The last gear of a 2 g servo also carries the horn. Datum: the cover's ceiling on the output axis, z up, mm.

The nylon cover has a 3.95 hole from z 0 to 0.8, and the tower inside it is 7.1 across. The driving pinion stands 4.0 away: 7 teeth, module 0.23, 20°, shift +0.5, tips 2.23 across, toothed from −3.1 to −0.2. We want 27 teeth against it. Another wheel lies below, its top at −3.1, and a loose gear's hub on your own axis reaches −2.95.

A hardened shaft is pressed in from below. It is 0.7 across up to −1.85, then has a 0.67 knurl on a 0.62 core up to its tip at −0.45. Horns have the 40-tooth, 3.9 micro spline and a 1.4 screw.

Stall torque is 29.4 mN·m; fitting a horn pushes 20 N down, and a link pulls 6 N sideways. The gear needs 0.1 end play. Mass matters. 300,000 a year.

At stall the teeth carry 29.4 / 3.18 = 9.3 N, so the wheel takes all the height there is: 2.65 wide, 0.25 above the wheel below. Acetal runs well against nylon and weighs 0.16 g here, against 0.9 g for steel. Wheel, journal and spline come out of one mould.

A 4.7 shoulder, 0.1 high, meets the ceiling and keeps the teeth off it. Above it the 3.9 journal runs with 0.05 of play, then the spline begins, 0.12 deep. A 1.1 pilot, 3.2 deep, takes the horn screw and leaves 1.3 solid above the shaft's bore.

That bore has two steps. The first 1.0 is 0.68 across and centres the shaft; the next 1.4 is 0.62, where the knurl bites and carries torque at any angle. The shaft's tip meets the floor, which sets the height.

A ring 1.0 deep is cored out round the bore to thin the thick middle. The three gate scars lie sunk in the underside.

The model, in FreeCAD:

```python
"""Output gear. Here z = 0 is the wheel's underside, 2.85 below the cover's ceiling."""

import math
import FreeCAD as App
import Part
from FreeCAD import Vector

HEIGHT = 17.3
WALL = 0.6
INNER_R = 0.25
END_PLAY = 0.1
PRESS = 0.02
SMALL_LEAD_IN = 0.05
OUTPUT_X, PIN_X = -4.0, 0.0
RING_H = 0.2
THRUST_Z = HEIGHT - WALL
STAGES = [(0.16, 8, 41), (0.16, 9, 41), (0.26, 9, 22), (0.23, 7, 27)]
PRESSURE_ANGLE = 20
BACKLASH = 0.02
PINION_SHIFTS, PINION_ADDENDUM, WHEEL_ADDENDA = (0.55, 0.5, 0.55, 0.5), 0.85, (1.15, 1.2, 1.1, 1.1)  # in modules
ROOT_GAP, ROOT_ROUND = 0.25, 0.45  # in modules: clearance under the mate's tips, and least height of the round root
FACING = (0, 0, 180, 0)  # the side of each wheel where its pinion stands
MOTOR_X = PIN_X + STAGES[0][0] * (STAGES[0][1] + STAGES[0][2]) / 2
DECK_Z = 9.7
SEAT_H = 0.25
WHEEL_WIDTHS = (0.8, 0.8, 1.55)
WHEEL_GAP = 0.25
HUB_H = 0.1
GATES, GATE_RING_R, GATE_DIMPLE_D, GATE_DIMPLE_DEPTH = 3, 1.85, 0.9, 0.2  # the gates' scars lie sunk in each wheel's underside
FIRST_Z = DECK_Z + SEAT_H
SECOND_Z = FIRST_Z + WHEEL_WIDTHS[0] + WHEEL_GAP
THIRD_Z = SECOND_Z + WHEEL_WIDTHS[1] + WHEEL_GAP
OUTPUT_Z = THIRD_Z + WHEEL_WIDTHS[2] + WHEEL_GAP
OUTPUT_W = THRUST_Z - END_PLAY - HUB_H - OUTPUT_Z
SHAFT_D, SHAFT_TOP_Z, SHAFT_CHAMFER, SHAFT_CHAMFER_H = 3.9, 20.4, 0.2, 0.4
CROWN_D, CROWN_H, CROWN_R = 1.8, 0.35, 0.3
SERRATIONS, SERRATION_D, SERRATION_DEPTH = 40, 3.88, 0.12  # the horn's seat is the fine micro servo spline, 3.9 with 40 teeth
HORN_HOLE_D, HORN_HOLE_DEPTH = 1.1, 3.2  # pilot for a 1.4 horn screw
SHOULDER_D, CORING_INNER_D, CORING_OUTER_D, CORING_DEPTH = 4.7, 2.0, 3.2, 1.0
AXLE_D = 0.7
PRESS_SEAT_L = 1.0
PRESS_KNURL_L = 1.4
PRESS_KNURL_BORE = 0.62


def circles_at(shape, z, d):
    return [e for e in shape.Edges if isinstance(e.Curve, Part.Circle)
            and abs(e.Curve.Center.z - z) < 1e-4 and abs(e.Curve.Radius - d / 2) < 1e-4]


def involute(angle):
    return math.tan(angle) - angle


def stage_radii(stage):
    """Profile shift, tip radius and root radius of the pinion, then of the wheel, whose shift makes up the distance between the axes."""
    module, pinion, wheel = STAGES[stage]
    angle, centres = math.radians(PRESSURE_ANGLE), PIN_X - OUTPUT_X if stage else MOTOR_X - PIN_X
    working_angle = math.acos(module * (pinion + wheel) / 2 * math.cos(angle) / centres)
    pinion_shift = PINION_SHIFTS[stage]
    wheel_shift = (involute(working_angle) - involute(angle)) * (pinion + wheel) / (2 * math.tan(angle)) - pinion_shift
    pinion_tip = module * (pinion / 2 + pinion_shift + PINION_ADDENDUM)
    wheel_tip = module * (wheel / 2 + wheel_shift + WHEEL_ADDENDA[stage])
    floor = centres - module * ROOT_GAP
    return (pinion_shift, pinion_tip, floor - wheel_tip), (wheel_shift, wheel_tip, floor - pinion_tip)


def gear_plan(module, teeth, shift, tip_r, root_r):
    """Involute teeth, one of them on +X. The round roots undercut a small pinion enough to clear its wheel's tips."""
    angle = math.radians(PRESSURE_ANGLE)
    pitch_r = module * teeth / 2
    base_r = pitch_r * math.cos(angle)
    thickness = module * (math.pi / 2 + 2 * shift * math.tan(angle)) - BACKLASH / 2

    def point(r, tooth, side):
        half = thickness / (2 * pitch_r) + involute(angle) - involute(math.acos(min(base_r / r, 1)))
        turn = 2 * math.pi * tooth / teeth + side * half
        return Vector(r * math.cos(turn), r * math.sin(turn), 0)

    def flank(points):
        curve = Part.BSplineCurve()
        curve.interpolate(points)
        return curve.toShape()

    foot_r = max(base_r, root_r + ROOT_ROUND * module)
    radii = [foot_r + (tip_r - foot_r) * (k / 4) ** 2 for k in range(5)]
    edges = []
    for tooth in range(teeth):
        edges.append(flank([point(r, tooth, -1) for r in radii]))
        edges.append(Part.Arc(point(tip_r, tooth, -1), point(tip_r, tooth, 0), point(tip_r, tooth, 1)).toShape())
        edges.append(flank([point(r, tooth, 1) for r in reversed(radii)]))
        edges.append(Part.Arc(point(foot_r, tooth, 1), point(root_r, tooth + 0.5, 0), point(foot_r, tooth + 1, -1)).toShape())
    return Part.Face(Part.Wire(edges))


def wheel_plan(stage):
    module, _, teeth = STAGES[stage]
    plan = gear_plan(module, teeth, *stage_radii(stage)[1])
    return plan.rotated(Vector(0, 0, 0), Vector(0, 0, 1), FACING[stage] + 180 / teeth)


def wheel_teeth(stage, width):
    """A wheel on z = 0, with the dimples of its gates."""
    wheel = wheel_plan(stage).extrude(Vector(0, 0, width))
    for gate in range(GATES):
        turn = 2 * math.pi * gate / GATES
        centre = Vector(GATE_RING_R * math.cos(turn), GATE_RING_R * math.sin(turn), 0)
        wheel = wheel.cut(Part.makeCylinder(GATE_DIMPLE_D / 2, GATE_DIMPLE_DEPTH, centre))
    return wheel


def serration_plan():
    """The horn's spline, round at its crests and roots."""
    def point(tooth, depth):
        r, turn = SERRATION_D / 2 - depth * SERRATION_DEPTH, 2 * math.pi * tooth / SERRATIONS
        return Vector(r * math.cos(turn), r * math.sin(turn), 0)

    edges = []
    for tooth in range(SERRATIONS):
        edges.append(Part.Arc(point(tooth - 0.25, 0.5), point(tooth, 0), point(tooth + 0.25, 0.5)).toShape())
        edges.append(Part.Arc(point(tooth + 0.25, 0.5), point(tooth + 0.5, 1), point(tooth + 0.75, 0.5)).toShape())
    return Part.Face(Part.Wire(edges))


top, shoulder, journal, r = SHAFT_TOP_Z - OUTPUT_Z, OUTPUT_W + HUB_H, HEIGHT + RING_H - OUTPUT_Z, SHAFT_D / 2

# thrust shoulder, journal, chamfered end and crown
section = [(0, OUTPUT_W), (SHOULDER_D / 2, OUTPUT_W), (SHOULDER_D / 2, shoulder), (r, shoulder), (r, top - SHAFT_CHAMFER_H), (r - SHAFT_CHAMFER, top),
           (CROWN_D / 2, top + CROWN_H), (0, top + CROWN_H), (0, OUTPUT_W)]
profile = Part.Face(Part.makePolygon([Vector(x, 0, z) for x, z in section]))
gear = profile.revolve(Vector(0, 0, 0), Vector(0, 0, 1), 360)
gear = gear.makeFillet(CROWN_R, circles_at(gear, top, SHAFT_D - 2 * SHAFT_CHAMFER) + circles_at(gear, top + CROWN_H, CROWN_D))

serration = serration_plan().extrude(Vector(0, 0, top))
serration.translate(Vector(0, 0, journal))
gear = gear.cut(Part.makeCylinder(SHAFT_D, top, Vector(0, 0, journal)).cut(serration))

gear = gear.cut(Part.makeCylinder(HORN_HOLE_D / 2, HORN_HOLE_DEPTH, Vector(0, 0, top + CROWN_H - HORN_HOLE_DEPTH)))
gear = gear.makeFillet(INNER_R, circles_at(gear, top + CROWN_H, HORN_HOLE_D) + circles_at(gear, top + CROWN_H - HORN_HOLE_DEPTH, HORN_HOLE_D))

# wheel with its coring, and the stepped bore for the hardened shaft
gear = gear.fuse(wheel_teeth(3, OUTPUT_W))
coring = Part.makeCylinder(CORING_OUTER_D / 2, CORING_DEPTH).cut(Part.makeCylinder(CORING_INNER_D / 2, CORING_DEPTH))
gear = gear.cut(coring)
gear = gear.makeFillet(INNER_R, circles_at(gear, CORING_DEPTH, CORING_OUTER_D) + circles_at(gear, CORING_DEPTH, CORING_INNER_D))
gear = gear.cut(Part.makeCylinder(PRESS_KNURL_BORE / 2, PRESS_SEAT_L + PRESS_KNURL_L))
gear = gear.cut(Part.makeCylinder((AXLE_D - PRESS) / 2, PRESS_SEAT_L))
gear = gear.makeChamfer(SMALL_LEAD_IN, circles_at(gear, 0, AXLE_D - PRESS))

result = gear
Part.show(result)
```
